A satellite receiver must ride behind a quadcopter's carbon deck, where it sees the sky. It is 20 x 20 x 4 mm with a 15 x 15 x 3.5 mm ceramic antenna on top, 5.5 g in all, and is stuck in place. The craft cruises about 20 degrees nose down.

Datum: the lower deck's top face, midway between two 5 mm posts 19 mm apart. The deck ends about 4 mm behind the posts. On each post a silicone ring presses down on your part from 6 mm above the deck. An antenna holder sits on the rings, its underside 12 mm above the deck. A 1.8 mm lead comes from the front along the centreline, 6 to 7 mm above the deck. Knocks from the rear are routine. 400 a year, outdoors.

I make one printed PA12 piece: two collars, a neck and a tray. The tilted pocket and cross openings would complicate a mould, and 400 a year wouldn't repay it.

The collars are 6 mm high, so the rings clamp them to the deck, with 5.3 mm bores that slide over the posts. The tray's centre is 24 mm behind them, clear of the carbon. It leans back 20 degrees, which brings the antenna level when the craft cruises nose down. Its front rim, the part's highest edge, is 11.5 mm above the deck, 0.5 mm lower than the antenna holder's underside.

The pocket is 20.4 mm square and 5.5 mm deep. The receiver's 4 mm lies below the rim and the ceramic stands 2 mm above it. The side walls are 3.8 mm and the floor about 5 mm, since this is the craft's tail and gets hit; the rear wall is only 2 mm at its rim.

A window across the neck saves weight and opens into the pocket's front edge. With a 5 mm slot above it, the lead drops straight in.

The model, in CadQuery:

```python
"""GPS bracket. x runs across, y to the rear and z up; the brief's datum is at (0, 91, 2.5)."""

from math import cos, radians, sin
import cadquery as cq

PLATE_T = 2.5
STANDOFF_D, POST_L = 5, 18
TOP_H = PLATE_T + POST_L  # tops of the posts
WINDOW_R = 1.1


def both(points):
    return [(s * x, *rest) for x, *rest in points for s in (1, -1)]


def whole(half):
    """A symmetric outline from its +x half."""
    return half + [(-x, *rest) for x, *rest in half[::-1] if x]


REAR_POST = (9.5, 91)
SLIP = 0.3
COLLAR_OD = 8
COLLAR_L = 6
COLLAR_BORE = STANDOFF_D + SLIP
TRAY_AT = (115, 9.1)
TRAY_TILT = 20
TRAY_W = 28
TRAY_DEPTH = 5.5
GPS_SIZE = (20, 20, 4)
TRAY_SIDE = [(92.5, 2.5, 0), (101, 2.5, 3), (124.5, -5.5, 1), (126.5, 4.9, 0), (101.5, 14, 0), (92.5, 8.5, 0)]
TRAY_WINDOW = [(96, 5.3), (104.5, 5.5), (105.5, 10.3), (101.3, 12), (96, 8.7)]


def rounded(corners, radius=WINDOW_R):
    """A polygon with round corners: (x, y), or (x, y, r) where the radius differs."""
    points = [c[:2] for c in corners]
    sketch = cq.Sketch().polygon(points + points[:1])
    for corner, point in zip(corners, points):
        r = corner[2] if len(corner) > 2 else radius
        if r:
            sketch.reset().vertices(cq.selectors.NearestToPointSelector((*point, 0))).fillet(r)
    return sketch.reset()


TRAY = cq.Plane((0, *TRAY_AT), xDir=(1, 0, 0), normal=(0, sin(radians(TRAY_TILT)), cos(radians(TRAY_TILT))))

bracket = cq.Workplane("YZ").placeSketch(rounded(TRAY_SIDE)).extrude(TRAY_W, both=True)
bracket = bracket.cut(cq.Workplane("YZ").placeSketch(rounded(TRAY_WINDOW)).extrude(TRAY_W, both=True))
plan = [(REAR_POST[0] + 2, REAR_POST[1], 0), (TRAY_W / 2, 106, 10), (TRAY_W / 2, TRAY_SIDE[3][0] + 1, 0)]
bracket = bracket.intersect(cq.Workplane("XY").placeSketch(rounded(whole(plan))).extrude(TOP_H, both=True))

posts = cq.Workplane("XY", origin=(0, 0, PLATE_T)).pushPoints(both([REAR_POST])).circle(COLLAR_OD / 2).extrude(POST_L)
collars = cq.Workplane("XY", origin=(0, 0, PLATE_T)).pushPoints(both([REAR_POST])).circle(COLLAR_OD / 2).extrude(COLLAR_L)
bores = cq.Workplane("XY").pushPoints(both([REAR_POST])).circle(COLLAR_BORE / 2).extrude(TOP_H, both=True)
bracket = bracket.cut(posts).union(collars).cut(bores)

bracket = bracket.cut(cq.Workplane(TRAY).box(GPS_SIZE[0] + 0.4, GPS_SIZE[1] + 0.4, 2 * TRAY_DEPTH))
bracket = bracket.cut(
    cq.Workplane("XY", origin=(0, REAR_POST[1], PLATE_T + 5)).box(5, 15, TOP_H, centered=(True, False, False))
)  # way for the lead

result = bracket
```
